- Job: the slipping element of an overload clutch between a small gearmotor and a wheel or conveyor shaft.
- It must pass torque up to about 0.55 N m and then slip, the same in both directions. The motor stalls at 0.73 N m.
- Inside it: an acetal hub, 8.9 mm in diameter, turned by the motor.
- Around it: an acetal cup with a bore of 11.5 mm and room 5.2 mm long. A rib 32° wide stands inward from the bore almost to the hub and takes the drive.
- Runs dry, indoors. It may slip for seconds at a time, many times a day.
- Three in each robot, 30,000 a year.

The slip torque should come from a spring, since a press fit in plastic would drift with wear and size. A C-shaped ring grips the hub, and one of its ends pushes the cup's rib. The push opens the ring, so its grip falls as the load rises, and it lets go at about three quarters of its bending moment. Either end can do this, so both directions match.

The strip is 1.1 mm thick and 5 mm wide and wraps 320°. The 40° gap takes the 32° rib with 4° on each side. The ring is curled 10° tighter than it sits, which makes its bore about 8.6 mm when free. The model shows it sprung onto the hub, so it must not be curled to the model's 8.84 mm: it would then slip near 0.1 N m. Over 27.8 mm of strip the full 10° gives a moment of about 0.72 N m, so it slips near 0.54 N m. The bending stress is about 710 MPa, which calls for hard spring steel.

On the hub the ring measures 11.1 mm outside, which leaves it 0.2 mm all round to open. It is cropped from strip, curled and blackened.

The model, in CadQuery:

```python
"""Clutch ring as it sits on the hub, not as it is curled; its gap is on +x."""

import cadquery as cq

CLUTCH_HUB_D = 8.9
RING_W, RING_WRAP, RING_BORE = 5.0, 320.0, CLUTCH_HUB_D - 0.06
RINGS = {"Clutch ring": (1.1, 10), "Lift clutch ring": (0.6, 16)}  # moments of 0.73 and 0.2 N m at some 700 MPa, and 7.5 and 2 MPa on the hub
name = "Clutch ring"

result = (
    cq.Workplane("XZ")
    .moveTo(RING_BORE / 2, 0)
    .rect(RINGS[name][0], RING_W, centered=(False, True))
    .revolve(RING_WRAP, (0, 0, 0), (0, 1, 0))
    .rotate((0, 0, 0), (0, 0, 1), 180 - RING_WRAP / 2)
)
```
